We need a lid for the rear of a welding positioner's frame, which also ties the tops of its two side walls together. Datum: x to the rear from the tilt axis, y from the machine's middle.

It rests on two flat steel strips, at y = 305 to 355 on each side. The back cover's outer face is at x = 489 and its top edge should be hidden. The table passes 17.6 mm above the strips, and when level its rim reaches back to x = 400. How far forward the lid reaches is yours to choose.

Two things rise through it as the cradle tilts:
- a stop block 50 mm wide, centred on y = 240.5, reaching back to x = 390. Leave 25 mm for a finger round it (ISO 13854);
- the round end of a motor, centred on y = -186, about 85 mm wide where it crosses, reaching x = 380.

Spatter falls on it. Under it stands the tilt motor, shaft down, at x = 335 to 463; its fan grille faces up, 91 mm below the strips' tops, and must be kept from spatter. 200 a year.

A flat laser-cut plate can do the job, though not without a canopy on the tilt motor: 710 mm wide over both strips and 64 mm deep, from x = 425 to 489, so that its rear edge covers the back cover's. S235 welds directly to the strips. At 4.76 mm thick its top lies almost 13 mm lower than the table's underside.

Fingers set the front edge, as they need 25 mm. The table's rim comes down to x = 400, and a plate that reached under it would leave them only 13 mm. From x = 425 the plate starts 25 mm behind the rim, 35 mm behind the block and 45 mm behind the motor's end.

So it needs no notches. A plate from x = 325 would need one for the block and one for the motor, and a motor's notch 110 mm wide would leave a finger only 12 mm on each side. The plain plate ties the walls over 64 mm; the notched one would do so over 72 mm.

The plate leaves the front 90 mm of the tilt motor uncovered, so it can't keep spatter from the fan grille by itself. The motor has no canopy yet, and its designer is asked for one: a stock fitting for motors that stand shaft down, at least 128 mm across to cover the grille and at most 83 mm high. That fits under the plate, and it also leaves a finger 25 mm below the table's rim, which comes down to almost 109 mm above the grille.

The part in build123d (millimetres):

```python
"""Top panel.

x = 0 is its front edge, 425 behind the tilt axis; y is measured from the machine's middle, and z = 0 is its underside.
"""

from build123d import *

INSIDE = 305  # middle of the machine to each wall
TUBE_W = 50
OUTSIDE = INSIDE + TUBE_W
WALL_REAR = 480
STRIP_T = 6.35
BACK = WALL_REAR + STRIP_T
PANEL_T, PANEL_X = 4.76, 425  # thickness, front edge: 25 for a finger behind the level table's rim (ISO 13854)
BACK_T = 2.66

with BuildPart() as panel:
    with BuildSketch():
        Rectangle(BACK + BACK_T - PANEL_X, 2 * OUTSIDE, align=(Align.MIN, Align.CENTER))
    extrude(amount=PANEL_T)

result = panel.part
```
